Sliding bearing for the guide carriage of an air cylinder. Heights count from the barrel's mid-height, x from the carriage's middle.

- Barrel: 90° grooves along its top and bottom, 5 mm wide, lowest point at 18.5 mm.
- Carriage: 131 mm long, with a slot 5.1 mm wide over each groove and a flat backing at 23.4 mm. Above, that is the slot's solid floor. Below, the floor is at 25.5 mm, and the backing is a loose steel strip, 1.5 mm thick and 114.5 mm long, which four screws press toward the groove to take out the play.
- Screws with 2.5 mm points reach 2.1 mm past the 23.4 mm level of the backing, toward the groove: above at x = ±25 and ±50, below at x = ±59.5. Grease enters above at x = -59.5.
- 750 N presses down on the upper groove, at up to 0.35 m/s.
- The bearings must come out lengthwise without dismantling the cylinder. Free barrel: 69 mm at one end of the carriage, up to 79.5 mm at the other.
- One cylinder has two carriages, four slots in all; 1,000 cylinders a year.

The free barrel sets the length. One bar as long as the carriage could not come out through 69 mm, so each slot takes two bars of 65 mm in line, 1 mm apart, and each leaves by its own end.

They are moulded in bearing-grade acetal. The 45° flanks match the groove. The 750 N puts 530 N on each flank, and over 130 × 2.7 mm that is 1.5 MPa, or 0.5 MPa m/s at full speed. The tip is cut flat, 1 mm wide, which leaves a channel of about half a millimetre in the groove for grease to run along.

Three 2.6 mm holes lie at 25, 50 and 59.5 mm. Above, the first two take the screw points and the third lets grease through; below, the third takes the point. The same bar, turned round, therefore fits all eight places. At a friction of 0.08 the screws hold each upper bar against about 42 N.

CAD program (build123d, mm):

```python
"""Bearing bar. A wear part: with its locating screws out it slides out along the groove, and the caps stay on. Its back lies on z = 0; x = 0 is the carriage's middle."""

import math
from build123d import *

SQUARE = 42
MID = SQUARE / 2
LEAD = 0.3  # broken long edges of the back
SLIP = 0.1
VEE_DEPTH = 2.5
CARRIAGE = 131
LOAD_X = (-50, -25, 25, 50)
BAR_W, BAR_BACK = 5, 23.4
BAR_TIP, BAR_PLAY, BAR_GAP = 0.5, 0.05, 1  # two bars in line in each jaw; grease runs along under their tips
NIPPLE_X = -59.5
BAR_HOLES_X = (*LOAD_X[2:], -NIPPLE_X)  # they take the locating screws' points, and hold grease
DOG_D = 2.5


def outline(points, plane=Plane.XY):
    """A closed sketch through the points."""
    with BuildSketch(plane) as sketch:
        with BuildLine():
            Polyline(*points, close=True)
        make_face()
    return sketch.sketch


def both_sides(half):
    """An outline from its right half."""
    return [*half, *[(-u, v) for u, v in reversed(half) if u]]


tip, side = MID - VEE_DEPTH + BAR_PLAY * math.sqrt(2) - BAR_BACK, BAR_W / 2
section = both_sides([(BAR_TIP, tip + BAR_TIP), (side, tip + side), (side, -LEAD), (side - LEAD, 0)])
with BuildPart() as bar:
    extrude(outline(section, Plane.YZ.offset(BAR_GAP / 2)), (CARRIAGE - BAR_GAP) / 2, dir=(1, 0, 0))
    with Locations(*[(x, 0, 0) for x in BAR_HOLES_X]):
        Hole((DOG_D + SLIP) / 2)

result = bar.part
```
